Design the piece that joins a thigh socket to the adapter on a prosthetic knee. The dealer turns the adapter to any angle, and it must then stay locked.

Take the flat top face, against the socket's end, as datum. Four M6 screws come down through it on a 36 mm square about the axis and reach 9 mm into the part. From below enters the adapter's male thread, M36 x 1.5, engaged from 18.5 up to 2.5 mm below the datum. The adapter's 40 mm shoulder lies 21.5 mm below the datum.

To carry on the socket's outline, stay within a cone 73 mm across at the top and 57 mm at the shoulder.

The wearer weighs 125 kg; bending reaches 220 N m, in a stumble, before the knee yields. Expect sweat and rain. 400 a year.

The thread must be free to turn and then be gripped, so the lower half of the part is a clamp and the upper half a solid flange. It is turned and threaded in one chucking from 7075, then drilled, slit and anodised.

At 21 mm high it clears the adapter's shoulder by 0.5 mm. A 1.5 mm slit runs up one side for 10 mm. A 2.5 mm cross slot above it frees two jaws, which an M5 screw, 22.5 mm from the axis, draws onto the thread. Without the cross slot the flange would hold the jaws open.

Over the jaws 8.5 mm of flange remain for the M6 threads. Bending pulls each screw with about 220 / 0.036 / 2 = 3.1 kN. The two screws above the jaws end about 0.5 mm inside the slot, so they don't touch the jaws. The outside narrows from 71 to 48 mm, within the cone.

The model, in CadQuery:

```python
"""Socket anchor. Its lower face is at z = 0, and the datum, its top face, at z = 21."""

import math
import cadquery as cq

LEAD = 0.4  # lead-in chamfer
COARSE = {1.6: 0.35, 2: 0.4, 2.5: 0.45, 3: 0.5, 4: 0.7, 5: 0.8, 6: 1, 8: 1.25}
SOCKET_SQUARE = 36
SOCKET_SCREW = (6, 25)
SOCKET_THREAD = 36
ANCHOR_H, ANCHOR_SIDE = 21, ((24, 0), (28, 3), (30, 10), (35.5, 20))  # radius, z; it carries on the socket's outline
ANCHOR_JAW, ANCHOR_SLOT, ANCHOR_PINCH, ANCHOR_SEAT = 10, 2.5, (-22.5, 5), 12  # the slit jaws lock the knee's rotation on the socket
ANCHOR_SCREW, ANCHOR_BORES = (5, 20), (5.5, 11)
CLAMP_SLIT = 1.5


def tan(a):
    return math.tan(math.radians(a))


def tapped(at, along, d, depth, drill=None):
    """A tapped hole, drilled three pitches deeper than its thread."""
    step = COARSE[d]
    r, drill = (d - step) / 2, drill or depth + 3 * step
    cut = (
        cq.Workplane("XZ")
        .polyline([(0, 0), (d / 2, 0), (d / 2, depth), (r, depth), (r, drill), (0, drill + r / tan(59))])
        .close()
        .revolve(360, (0, 0), (0, 1))
    )
    plane = cq.Plane(origin=at, xDir=(1, 0, 0), normal=along)
    return cq.Workplane(obj=cut.val().moved(plane.location))


def slab(x0, x1, y0, y1, z0, z1):
    return cq.Workplane("XY").box(x1 - x0, y1 - y0, z1 - z0, centered=False).translate((x0, y0, z0))


Y = (0, 1, 0)
DOWN = (0, 0, -1)
SIDES = (-1, 1)
ANCHOR_FLANGE = ANCHOR_H - ANCHOR_JAW - ANCHOR_SLOT

r, large, (x, z) = SOCKET_THREAD / 2, ANCHOR_SIDE[-1][0], ANCHOR_PINCH
anchor = (
    cq.Workplane("XZ")
    .polyline([(r, 0), *ANCHOR_SIDE, (large, ANCHOR_H - LEAD), (large - LEAD, ANCHOR_H), (r, ANCHOR_H)])
    .close()
    .revolve(360, (0, 0), (0, 1))
)

for side in SIDES:
    y = side * SOCKET_SQUARE / 2
    anchor = anchor.cut(
        tapped((-SOCKET_SQUARE / 2, y, ANCHOR_H), DOWN, SOCKET_SCREW[0], ANCHOR_FLANGE, drill=ANCHOR_FLANGE + 0.5)  # over the jaws
    ).cut(tapped((SOCKET_SQUARE / 2, y, ANCHOR_H), DOWN, SOCKET_SCREW[0], ANCHOR_FLANGE + 2.2))

anchor = anchor.cut(
    tapped((x, 0, z), Y, ANCHOR_SCREW[0], ANCHOR_SCREW[1] - ANCHOR_SEAT + 1.5, drill=ANCHOR_SCREW[1] - ANCHOR_SEAT + 3.2)
)
for y, d in zip((0, ANCHOR_SEAT), ANCHOR_BORES):
    anchor = anchor.cut(cq.Workplane("XZ", origin=(x, -y, z)).circle(d / 2).extrude(large))

anchor = anchor.cut(slab(-large, 0, -CLAMP_SLIT / 2, CLAMP_SLIT / 2, 0, ANCHOR_JAW))
anchor = anchor.cut(slab(-large, 0, -large, large, ANCHOR_JAW, ANCHOR_JAW + ANCHOR_SLOT))  # frees the two jaws

result = anchor
```
